- Joins three swinging propeller blades to a drone's motor.
- Datum: the rotor's axis at the motor's top face.
- Motor: a 5 mm shaft stub rises 4.3 mm as a pilot. Three M3 threads, 5 mm deep, lie 7.5 mm from the axis.
- Blades: three, 120° apart, pivoting 19 mm from the axis, midway between the motor's threads. Their roots are 16 mm wide. Each turns on a bush clamped by an M4 screw from above, which reaches 5 mm below the blades' seat.
- Each blade pulls outward with about 420 N at 4,400 rpm. Torque peaks at 0.9 N m.
- Imbalance shakes the whole aircraft, so the pivots must run true to the shaft.
- Outdoors; 600 a year.

Six millimetres of 7075 sheet gives the M4 screws 5 mm of thread and leaves 1 mm beneath their ends. The profile is flat, so it is laser-cut. The holes are not left to the laser: shaft bore, screw holes and pivot threads are made in one jig, which ties the three pivots to the shaft.

Three 16 mm wide lobes match the blade roots. Where two lobes meet, their plain sides would cross 9.2 mm from the axis, exactly at the outer edge of the 3.4 mm screw holes. A 24 mm radius fills that corner out to about 13 mm and leaves 3.7 mm of metal beyond each hole. It is close to the largest radius that the lobes' straight sides allow. The M3 screws pass through the hub with 4 mm left for the motor's threads.

CAD program (build123d, mm):

```python
"""Propeller hub."""

import math
from build123d import *

M3_CLEAR = 3.4
PROP_PCD = 15
SHAFT_D = 5
HUB_T = 6
PIVOT_R = 19
LOBE_R = 8
HUB_WAIST = 12
Z = Vector(0, 0, 1)


def hub_outline():
    with BuildSketch() as outline:
        with PolarLocations(PIVOT_R / 2, 3):
            SlotCenterToCenter(PIVOT_R, 2 * LOBE_R)
        fillet(outline.vertices().filter_by(lambda v: math.hypot(v.X, v.Y) < HUB_WAIST), 2 * HUB_WAIST)
    return outline.sketch


with BuildPart() as hub:
    extrude(hub_outline(), HUB_T, dir=Z)
    Hole(SHAFT_D / 2)
    with PolarLocations(PROP_PCD / 2, 3, 60):
        Hole(M3_CLEAR / 2)
    with PolarLocations(PIVOT_R, 3):
        Hole(2)

result = hub.part
```
